When the air is off, a released magnet piston of about 1 N weight must stay at the rear of its cylinder in any attitude; this part keeps it there, carries its rear buffer and lets the grip air past. Taking the front of the 14 mm boss on the cylinder's plug as datum, the part sits in a 22 mm bore behind a 21 mm land at 2.2 mm. The parked piston has a 17 mm recess with its floor at 7.1 mm, the magnet's steel core starts at 8.6 mm, and a 7 mm screw head reaches back to 3.1 mm. The buffer ring is 14 x 8 x 2 mm and must meet the recess floor; air comes through a 1.2 mm orifice into the space round the boss. Make 1,000 a year.

A magnet is already there, so a piece of steel near it can do the holding with no spring or catch. I turn it from 11SMnPb30 and nickel plate it.

The 21.84 mm flange is 2 mm thick and sits behind the land with 0.2 mm of play. A 16 mm boss rises 4.5 mm from it, enters the piston's recess with 0.5 mm clear all round, and ends 2.1 mm from the core. I estimate 6 N of hold, to be tested.

The buffer is bonded in a 14.2 mm recess, 1.4 mm deep, so 0.6 mm stands proud and touches first. An 8 mm hole clears the screw head.

Four 1.5 mm holes on an 18.5 mm circle pass the air outside the boss. Their 7.1 mm² is six times the orifice, so they do not slow the stroke.

The model, in CadQuery:

```python
"""Latch disc. The parked magnet clings to it; the grip air passes through its holes."""

import cadquery as cq

PLAY = 0.08  # pilots and seats, off the shaft; the coats take up to half of it
REAR_SEAT_D = 22
LATCH_THICK, LATCH_BOSS_D, LATCH_BOSS_HEIGHT, LATCH_HOLE = 2, 16, 4.5, 8
LATCH_VENTS, LATCH_VENT_D, LATCH_VENT_CIRCLE, LATCH_VENT_START = 4, 1.5, 18.5, 45
DAMPER_THICK, DAMPER_PROUD, DAMPER_PLAY = 2, 0.6, 0.1
REAR_DAMPER_D = 14

latch = (
    cq.Workplane("XY")
    .circle((REAR_SEAT_D - 2 * PLAY) / 2)
    .extrude(LATCH_THICK)
    .faces(">Z")
    .workplane()
    .circle(LATCH_BOSS_D / 2)
    .extrude(LATCH_BOSS_HEIGHT)
    .faces(">Z")
    .workplane()
    .cboreHole(LATCH_HOLE, REAR_DAMPER_D + 2 * DAMPER_PLAY, DAMPER_THICK - DAMPER_PROUD)
    .faces("<Z")
    .workplane()
    .polarArray(LATCH_VENT_CIRCLE / 2, LATCH_VENT_START, 360, LATCH_VENTS)
    .hole(LATCH_VENT_D)
)

result = latch
```
